A tow tug's steering head is a vertical tube of 90 mm diameter that hangs from the deck, and it needs a second support lower down. Design the piece that ties it to the chassis there, with its underside 74 mm below the deck's underside. Measured from the tube's axis, the chassis walls to be joined are the side plates' inner faces 219 mm to each side, the front plate's inner face 69 mm ahead and a bulkhead 170 mm behind; all are weldable steel. A side force of 762 N at the floor, 437 mm below the deck's middle, must be held by the deck and this piece together. The steered wheels below are short of grip, so at least 10 kg here is welcome. We build 120 tugs a year.

The piece has to hold the tube sideways and add weight over the steered wheels. A flat plate does both: it is stiff in its own plane and closes the space under the deck into a box.

With its middle about 70 mm below the deck's, it takes 762 × 437 / 70 = 4.8 kN. Spread round a 90 mm tube, that is little for steel, so strength does not set the thickness. Weight does: 438 × 239 × 15 mm, less the hole, is 11.6 kg, while 6 mm plate would give under 5 kg.

I cut it by laser from S235, which welds readily to its neighbours. The outline fills the space between the four walls, so every edge can be welded. The hole is 90.4 mm, which lets the tube slide through before welding and leaves only 0.2 mm all round for the weld to bridge.

The part in build123d (millimetres):

```python
"""Nose floor. The tube's axis stands at x = 0, y = 80; the front is toward -y, and the underside lies on z = 0."""

from build123d import *

STEER_Y = 80
PLATE = 6
SLAB = 15
HULL_X = 225
HULL_Y = 250
APRON_Y = 5
HEAD_D = 90
CUT = Mode.SUBTRACT


def outline(*corners):
    """A sketch through corners (x, y), or (x, y, radius) where they are rounded."""
    with BuildSketch() as sketch:
        Polygon(*[corner[:2] for corner in corners], align=None)
        for corner in corners:
            if len(corner) == 3:
                fillet(sketch.vertices().sort_by_distance((*corner[:2], 0))[0], corner[2])
    return sketch.sketch


def mirrored(*corners):
    """The same, for a shape that is symmetric about x = 0; the corners are those of its right half."""
    return outline(*corners, *[(-corner[0], *corner[1:]) for corner in reversed(corners) if corner[0]])


def holes(places, d):
    """Round holes in the sketch that is being drawn."""
    with Locations(*places):
        Circle(d / 2, mode=CUT)


x = HULL_X - PLATE
with BuildPart() as plate:
    with BuildSketch():
        add(mirrored((x, APRON_Y + PLATE), (x, HULL_Y)))
        holes([(0, STEER_Y)], HEAD_D + 0.4)
    extrude(amount=SLAB)

result = plate.part
```
